- It joins the recess floor of a hospital cart to the rear cover, carries that joint on the frame, and backs a bead of sealant laid over it. Datum: cart's middle at floor level; x right, y rear, z up, mm.
- Recess floor: a flat sheet with its underside at z 900.5. Its rear edge ends 1 short of the cover. It has 5.5 holes over the frame's threads, for M5 screws from above, their heads bedded in sealant.
- Rear cover: inner face nearly upright and slightly curved, y about 211 in the middle and 205 at x ±166. It reaches from below up to z 912.
- Frame: a beam with its top at z 895, between y 55 and 155, with M5 threads at (±150,135).
- Side walls limit it to x ±166.3.
- Floor and cover are bonded to it. Disinfectant may stand on the joint.
- Needed: 150 a year.

The cover is curved and the floor flat, so the joint piece needs one face to match each. Powder printing in PA12 gives both without a mould, at a volume that would not repay one.

The section is an angle. A flange lies under the recess floor and laps it by 24 mm at the ends, more in the middle where the cover bows out. A leg drops 24 mm down the cover's inside, about 4 mm thick, and follows its curve with 0.2 mm left for adhesive.

The flange is 5.4 mm thick, which fills the height between beam and recess floor less 0.1 mm of adhesive. So the same thickness can run forward at each end as an ear, 30 mm wide, and rest on the beam. A 6.6 mm hole in each ear keeps clear of the M5 screw even if the ear is bonded 0.5 mm out of line with the recess floor's 5.5 mm hole, because bonded parts never land exactly. On the thread, the floor's hole sets the play: 0.25 mm each way.

The model, in CadQuery:

```python
"""Rear ledge."""

import math
import cadquery as cq

WALL = 3.5
SEAM_X = 170
BOND, TAPE_T = 0.2, 0.8  # the glue line of a butt joint, and a tape's thickness, which here only helps to set how thick the leg is
BODY_ROWS = [
    (40, -269, 281, -261, 284, 280, 259, 267, 54, 54, 42),
    (180, -263, 270, -251, 275, 270, 248, 256, 66, 80, 40),
    (290, -257, 256, -241, 267, 261, 239, 247, 78, 104, 38),
    (420, -254, 238, -231, 257, 250, 228, 235, 78, 124, 36),
    (560, -253, 224, -224, 243, 237, 216, 223, 72, 138, 35),
    (640, -251, 221, -219, 237, 231, 212, 219, 70, 140, 35),
    (785, -238, 216, -199, 234, 230, 212, 218, 66, 136, 35),
    (880, -212, 206, -170, 229, 226, 208, 215, 58, 124, 35),
    (960, -168, 195, -126, 213, 209, 194, 202, 50, 100, 35),
    (1020, -102, 180, -72, 192, 186, 150, 162, 44, 68, 32),
    (1050, -42, 162, -18, 171, 166, 116, 128, 40, 40, 26),
    (1066, -6, 136, 10, 142, 138, 94, 104, 36, 24, 20),
]
FLANK_Y = 52
GIRTH = (0, 150, 320, 590, 650, 850)  # mm round the waist, from the front's middle, at which front, corner, flank, rear corner and back begin and end
BACK_Z = (832, 947)  # the plain part of the back, between the armour's step and the blade's foot
SHOULDER_SWELL = [(0, 0), (300, 0), (400, 14), (500, 26), (590, 26), (650, 20), (700, 0), (850, 0)]
SWELL_Z = [(0, 700), (300, 820), (420, 885), (500, 900), (590, 858), (650, 845), (850, 845)]
SPINE_RAMP, SPINE_H = (4.52, 4.55), 1.5  # a band down the middle of the back: where its edge begins and ends round the skin, and how far it stands proud
TAB_W = 30
LEDGE_LAP = 24
LEDGE_SCREW_AT = (150, 135)
DECK_Z = 904
RECESS_X = SEAM_X - WALL - BOND
UPPER_Z = 895
CLEAR = {3: 3.4, 4: 4.5, 5: 5.5, 6: 6.6, 8: 9, 12: 13}


def smooth(table, at):
    """The values at a place, on curves through the table's rows that never overshoot them."""
    k = min(max(sum(row[0] <= at for row in table) - 1, 0), len(table) - 2)
    a, b = table[k], table[k + 1]
    h = b[0] - a[0]
    t = (at - a[0]) / h

    def slope(j, i):
        rates = [(q[i] - p[i]) / (q[0] - p[0]) for p, q in zip(table[max(j - 1, 0):j + 1], table[max(j - 1, 0) + 1:j + 2])]
        p, q = rates[0], rates[-1]
        return 2 * p * q / (p + q) if p * q > 0 else 0

    return [(1 + 2 * t) * (1 - t) ** 2 * a[i] + t * t * (3 - 2 * t) * b[i] + h * t * (1 - t) * ((1 - t) * slope(k, i) - t * slope(k + 1, i)) for i in range(1, len(a))]


def girth(u):
    k = min(max(int(u), 0), 4)
    return GIRTH[k] + (u - k) * (GIRTH[k + 1] - GIRTH[k])


def spine(u):
    return SPINE_H * min(max((u - SPINE_RAMP[0]) / (SPINE_RAMP[1] - SPINE_RAMP[0]), 0), 1)


def skin(u, z, proud=0):
    """A point on the cabinet's right half. u runs 0 to 5: front, front corner, flank, rear corner, back."""
    front, x1, y1, x2, x3, y3, back, across, along, rear = smooth(BODY_ROWS, z)
    p0, p1, p2, p3, p4 = complex(0, front), complex(x1, y1), complex(x2, FLANK_Y), complex(x3, y3), complex(0, back)
    a, b, c, d = (p + (q - p) / abs(q - p) * run for p, q, run in ((p1, p0, across), (p1, p2, along), (p3, p2, rear), (p3, p4, rear)))
    k = min(max(int(u), 0), 4)
    start, bend, end = ((p0, (p0 + a) / 2, a), (a, p1, b), (b, p2, c), (c, p3, d), (d, (d + p4) / 2, p4))[k]
    t = u - k
    way = (1 - t) * (bend - start) + t * (end - bend)
    over = z - smooth(SWELL_Z, girth(u))[0]
    fall = math.hypot(over / (240 if over < 0 else 170), 0.07)
    swell = smooth(SHOULDER_SWELL, girth(u))[0] * (math.hypot(1.07 - fall, 0.1) + 1.07 - fall) / 2
    out = -1j * way / abs(way)
    p = (1 - t) ** 2 * start + 2 * t * (1 - t) * bend + t * t * end + out * (proud + spine(u)) + out.real * swell
    return cq.Vector(p.real, p.imag, z)


def normal(u, z):
    """The way outward from the skin, the spine's ramp left out."""
    here, onward, upward = (skin(v, h, -spine(v)) for v, h in ((u, z), (u + 1e-3, z), (u, z + 0.1)))
    return (onward - here).cross(upward - here).normalized()


RUNS = (4, *SPINE_RAMP, 5)


def cabinet(inset, columns=(3, 2, 3), rows=12):
    """The right half of the cabinet's back, lofted through sections inset below its skin. It runs on past the middle."""

    def node(row, u):
        z = BACK_Z[0] + (BACK_Z[1] - BACK_Z[0]) * row / rows
        here, out = skin(u, z), normal(u, z)
        if u == 5:
            here = cq.Vector(0, here.y, here.z)
            out = cq.Vector(0, out.y, out.z) * (1 / (out.y ** 2 + out.z ** 2))
        if row in (0, rows):
            out = cq.Vector(out.x, out.y, normal(5, z).z)  # the end sections stay level
        return here - out * inset

    sections = []
    for row in range(rows + 1):
        runs = [[node(row, round(a + (b - a) * j / n, 6)) for j in range(n + 1)] for a, b, n in zip(RUNS, RUNS[1:], columns)]
        edges = [cq.Edge.makeSpline(run, parameters=list(range(len(run)))) for run in runs]
        start, end = runs[0][0], runs[-1][-1]
        corners = [end, cq.Vector(-20, end.y, end.z), cq.Vector(-20, 100, end.z), cq.Vector(start.x, 100, start.z), start]
        edges += [cq.Edge.makeLine(p, q) for p, q in zip(corners, corners[1:])]
        sections.append(cq.Wire.assembleEdges(edges))
    return cq.Solid.makeLoft(sections)


def on_skin(x, z, low, high):
    """The back's point and way outward at x and z, for u between low and high."""
    for _ in range(30):
        u = (low + high) / 2
        low, high = (u, high) if skin(u, z).x >= x else (low, u)
    return skin(u, z), normal(u, z)


LAP_INSET = WALL + TAPE_T + WALL  # the free face of what laps a cover's inside

(x, y), top, edge = LEDGE_SCREW_AT, DECK_Z - WALL - BOND / 2, RECESS_X - BOND
here, out = on_skin(edge, DECK_Z, 3.2, 5)
front = here.y - (WALL + 1) / out.y - LEDGE_LAP  # the liner ends a millimetre inside the covers

lap = (
    cq.Workplane("XY")
    .box(edge, 60, LEDGE_LAP, centered=False)
    .translate((0, front, top - LEDGE_LAP))
    .cut(cq.Workplane(obj=cabinet(LAP_INSET)))
)
plate = (
    cq.Workplane("XY", origin=(0, 0, UPPER_Z))
    .polyline([(0, front), (edge - TAB_W, front), (edge - TAB_W, y - 12), (edge, y - 12), (edge, front + 60), (0, front + 60)])
    .close()
    .extrude(top - UPPER_Z)
)
screw_hole = cq.Workplane("XY", origin=(x, y, DECK_Z)).circle(CLEAR[6] / 2).extrude(-10)

half = lap.union(plate).intersect(cq.Workplane(obj=cabinet(WALL + BOND))).cut(screw_hole)

result = half.mirror("YZ", union=True)
```
